The face half of a life-size robot's head joins a rear half at y = 0 and carries a smoked visor 2 mm thick, bonded inside, through which two lamps of 26 mm shine at x = ±68 and 1,409 mm above the floor. Below, it slides over a neck spigot whose front is an arc of 54.7 mm radius centred at y = +3 (front is negative) for 32 mm either side of the middle, and beyond that round, 52.3 mm in radius about y = 0, between 1,236 and 1,262 mm, with an M3 thread at the front middle at 1,251 mm. The body's collar ends at 1,236 mm, and its height may vary by a few millimetres. A scarf covers the neck up to 1,264 mm. Ear caps of 116 mm are cemented over the side seams at 1,410 mm, with their middles 12 mm behind the seam. No stray light may show through the wall. The yearly need is 150.

A smooth half dome in small numbers is a vacuum forming job: 4 mm ABS sheet ends as a nominal 2.5 mm wall. The half is a body of revolution, but its axis lies 3 mm past the parting. That gives 3° of draft at the neck and a little over 1° at the widest point, 134 mm in radius, so the half comes off its tool.

The window for the visor is 246 mm wide and 128 mm high, routed after forming. It ends some 50 mm ahead of the side seam, so that a stiff band of wall remains for the ears. The neck's inside is 0.3 mm larger in radius than the spigot's front arc. Its lower edge stops at 1,240 mm, 4 mm above the collar, to take up the scatter in height. One countersunk hole takes the M3 screw flush. Black paint inside blocks the lamps' light.

The part in CadQuery (millimetres):

```python
"""Head front."""

import cadquery as cq

SEAM = 0.09  # half the cement line between front and back
COLLAR_TOP = 1236

CLEAR = {3: 3.4, 4: 4.5, 5: 5.5, 10: 10.5}  # clearance holes, ISO 273
HEAD_WALL, HEAD_DRAFT = 2.5, 3  # each half is turned about an axis this far past the parting, for draft
HEAD_LOW, HEAD_TOP, HEAD_NECK = COLLAR_TOP + 4, 1547, 57.5  # the gap under the scarf takes up the scatter in the collar's height
HEAD = [(HEAD_NECK, 1262), (62, 1276), (76, 1289), (108, 1325), (124, 1352), (134, 1412), (126, 1468), (107, 1503), (80, 1526), (42, 1542), (0, HEAD_TOP)]  # radius, z
WINDOW = [(0, 1472), (104, 1468), (122, 1448), (123, 1409), (120, 1372), (100, 1349), (0, 1344)]  # half of the visor's window: x, z
NECK_SCREW_Z, NECK_SINK = 1251, 6.8  # under the scarf


def slab(low, high):
    """The room in front of the parting, between two heights."""
    return cq.Workplane("XY").box(800, 400, high - low).translate((0, -(SEAM + 200), (low + high) / 2))


def head_line(grow):
    """Points on the head's profile in radius and height, grown or shrunk all over."""
    curve = cq.Edge.makeSpline([cq.Vector(*p) for p in HEAD], [cq.Vector(0, 1), cq.Vector(-1, 0)], scale=False)
    points = [curve.positionAt(k / 60) + curve.tangentAt(k / 60).cross(cq.Vector(0, 0, 1)) * grow for k in range(61)]
    return [(p.x, p.y) for p in points]


def head_form(grow=0.0, low=HEAD_LOW):
    """The solid of which the front half of the head is a part."""
    points = head_line(grow)
    return (
        cq.Workplane("XZ", origin=(0, HEAD_DRAFT, 0))
        .moveTo(HEAD_NECK + grow, low)
        .lineTo(*points[0])
        .spline(points[1:], tangents=[(0, 1), (-1, 0)], scale=False, includeCurrent=True)
        .lineTo(0, low)
        .close()
        .revolve(180, (0, 0), (0, -1))
    )


def window_outline():
    top, corner, upper, side, lower, foot, bottom = WINDOW
    flip = lambda p: (-p[0], p[1])
    return (
        cq.Workplane("XZ")
        .moveTo(*flip(corner))
        .threePointArc(top, corner)
        .radiusArc(upper, 22)
        .threePointArc(side, lower)
        .radiusArc(foot, 28)
        .threePointArc(bottom, flip(foot))
        .radiusArc(flip(lower), 28)
        .threePointArc(flip(side), flip(upper))
        .radiusArc(flip(corner), 22)
        .close()
    )


outside, room = head_form(), head_form(-HEAD_WALL, HEAD_LOW - 12)
window = window_outline().extrude(150)

half = outside.intersect(slab(HEAD_LOW - 1, HEAD_TOP + 1)).cut(room).cut(window)

# the screw in the front of the neck
neck_screw_seat = cq.Workplane("XZ", origin=(0, HEAD_DRAFT - HEAD_NECK - 1, NECK_SCREW_Z))
half = half.copyWorkplane(neck_screw_seat).cskHole(CLEAR[3], NECK_SINK + 2, 90, depth=2 * HEAD_WALL)

result = half
```
